Each end of a drone's centre wing meets a removable boom. The rib there closes the wing, holds the electrical plug for the boom and anchors the tongue that locks the boom on.

Positions are aft of the leading edge / above the chord plane, in mm.

- Spars pass through: 58 round at 150 / +10, and 28 round at 425 / +10
- Plug: 50 round at 280 / +10, with a flange 60 across that bears on the rib's inner face
- Tongue: 24 wide × 6 high at 360 / +10; its 44 wide head bears on the inner face
- Pull on the tongue: 410 N, from a drifting landing
- Wing section: chord 670, greatest depth 83, rear half flat at 8° above and 4° below, skins 0.5 thick
- The boom's plug expects a panel 6 mm thick
- 80 a year, for use in rain and sun

Most of this rib is settled by what passes through it, so the work lies in keeping enough wood between the openings. I use 6 mm plywood, the panel thickness that the plug expects. It is laser-cut, so that spars, plug and tongue are located by one cut, then varnished.

The tongue's head overlaps its slot by 10 mm on each side. At 410 N it presses on 120 mm² with 3.4 MPa, which plywood bears across its face. Round holes and the slot have 0.2 mm of play for glue and fitting.

Two slots and a 44 mm hole take out weight. They leave at least 12 mm between neighbouring openings along the chord. Below the main spar about 7 mm of wood remains, where the bonded skin backs it. The thinnest strip, 3.3 mm, lies above the aft end of the rear slot; the skin backs it too, but until it is bonded on, the strip breaks easily. The outline is 0.6 mm inside the wing's surface and ends where the section is 4 mm deep.

The model, in build123d:

```python
"""Centre end rib. x runs aft from a point 260 behind the leading edge, y up from the chord plane."""

import math
from build123d import *

BOND = 0.1  # bond line between a shell and what is glued into it
SLIP = 0.2  # play of a tube or tab in a cut hole
PLY = 6
BOOM_X = 1117
BOOM_Z = 678
BOOM_HALF = 55
WING_Z, WING_LE, ROOT_CHORD, TIP_CHORD, SKIN, ROOT_GAP = 668, -260, 670, 425, 0.5, 0.3
ROOT_X = BOOM_X + BOOM_HALF + ROOT_GAP
TIP_X = 3200
UPPER, LOWER, EDGE = 8, 4, SKIN + BOND  # angles of the flat rear faces; half the thickness of a trailing edge
SWEEP = math.degrees(math.atan((ROOT_CHORD - TIP_CHORD) / (TIP_X - ROOT_X)))
SPAR_Y, REAR_SPAR_Y, SPAR_Z = -110, 165, BOOM_Z - WING_Z  # the spars' places in x; the height of spars, plug and tongue
SPAR = (58, 50.2)
REAR_SPAR = (28, 25.2)
PLUG_Y = 20
PLUG_D = 50
TONGUE_Y = 100
TONGUE = (24, 6)


def cos(degrees):
    return math.cos(math.radians(degrees))


def tan(degrees):
    return math.tan(math.radians(degrees))


def spline(points):
    return Edge.make_spline([Vector(p) for p in points], parameters=[float(k) for k in range(len(points))])


def lines(*points):
    return [Edge.make_line(a, b) for a, b in zip(points, points[1:])]


def foil(chord, slope, flat, wall=0, count=16):
    """One side of an aerofoil, wall inside the skin: (y, height) from the nose to where its flat rear face begins."""
    run, high = chord - flat, EDGE + flat * slope
    back = 0.38 * min(run, flat)
    guides = [Vector(p) for p in ((0, 0), (0, 0.42 * high + 0.08 * back), (0.22 * run, 1.1 * high), (run - back, high + back * slope), (run, high))]
    points = []
    for k in range(count + 1):
        t, level = k / count, guides
        while len(level) > 2:
            level = [a + (b - a) * t for a, b in zip(level, level[1:])]
        way = level[1] - level[0]
        p = level[0] + way * t + Vector(way.Y, -way.X).normalized() * wall
        points.append((p.X, p.Y))
    return points


def flat_height(chord, slope, y, wall=0):
    return EDGE + (chord - y) * slope - wall * math.hypot(1, slope)


def full_section(plane, chord, slopes, flat, wall=0, cut=None):
    """Both sides; a rib or a room ends at cut, or where it has become 4 thick."""
    cut = cut or (chord - (2 * (wall - EDGE) + 4) / sum(slopes) if wall else chord)
    top, bottom = ([plane.from_local_coords((y, side * h)) for y, h in (*foil(chord, slope, flat, wall), (cut, flat_height(chord, slope, cut, wall)))] for side, slope in zip((1, -1), slopes))
    return Wire([spline(top[:-1]), *lines(top[-2], top[-1], bottom[-1], bottom[-2]), spline(bottom[-2::-1])])


def rib_outline(nose, chord, slopes, flat, cut=None, rim=0, skin=SKIN):
    """The wing's section, less skin, bond line and any rim."""
    return Face(full_section(Plane(origin=(nose, 0, 0)), chord, slopes, flat, skin + BOND + rim, cut and cut - nose - rim))


def wing_chord(x):
    return ROOT_CHORD - max(x - ROOT_X, 0) * tan(SWEEP)


def wing_slopes(x):
    return [tan(angle) * (cos(SWEEP) if x > BOOM_X else 1) for angle in (UPPER, LOWER)]


def cut_circles(places, d):
    """Round holes, as faces to cut from a sketch."""
    return [Face(Wire.make_circle(d / 2)).moved(Pos(*p)) for p in places]


def cut_window(x0, x1, y0, y1, r=0):
    face = Face(Wire.make_polygon([(x0, y0), (x1, y0), (x1, y1), (x0, y1)]))
    return face.fillet_2d(r, face.vertices()) if r else face


def make_plate(outline, cuts, thick):
    with BuildPart() as plate:
        with BuildSketch():
            add(outline)
            for cut in cuts:
                add(cut, mode=Mode.SUBTRACT)
        extrude(amount=thick, dir=(0, 0, 1))
    return plate.part


def slot_between(y0, y1, z, high):
    return cut_window(y0, y1, z - high / 2, z + high / 2, high / 2 - 1)


def end_rib_cuts():
    return [*cut_circles([(PLUG_Y, SPAR_Z)], PLUG_D + SLIP), slot_between(-225, -152, 10, 34), *cut_circles([(-42, 14)], 44), slot_between(200, 280, 7, 18),
            cut_window(TONGUE_Y - (TONGUE[0] + SLIP) / 2, TONGUE_Y + (TONGUE[0] + SLIP) / 2, SPAR_Z - (TONGUE[1] + SLIP) / 2, SPAR_Z + (TONGUE[1] + SLIP) / 2)]


x = 0
spars = (SPAR[0], REAR_SPAR[0])
cuts = end_rib_cuts()
thick = PLY

holes = [hole for y, d in zip((SPAR_Y, REAR_SPAR_Y), spars) for hole in cut_circles([(y, SPAR_Z)], d + SLIP)]

result = make_plate(rib_outline(WING_LE, wing_chord(x), wing_slopes(x), wing_chord(x) / 2), holes + cuts, thick)
```
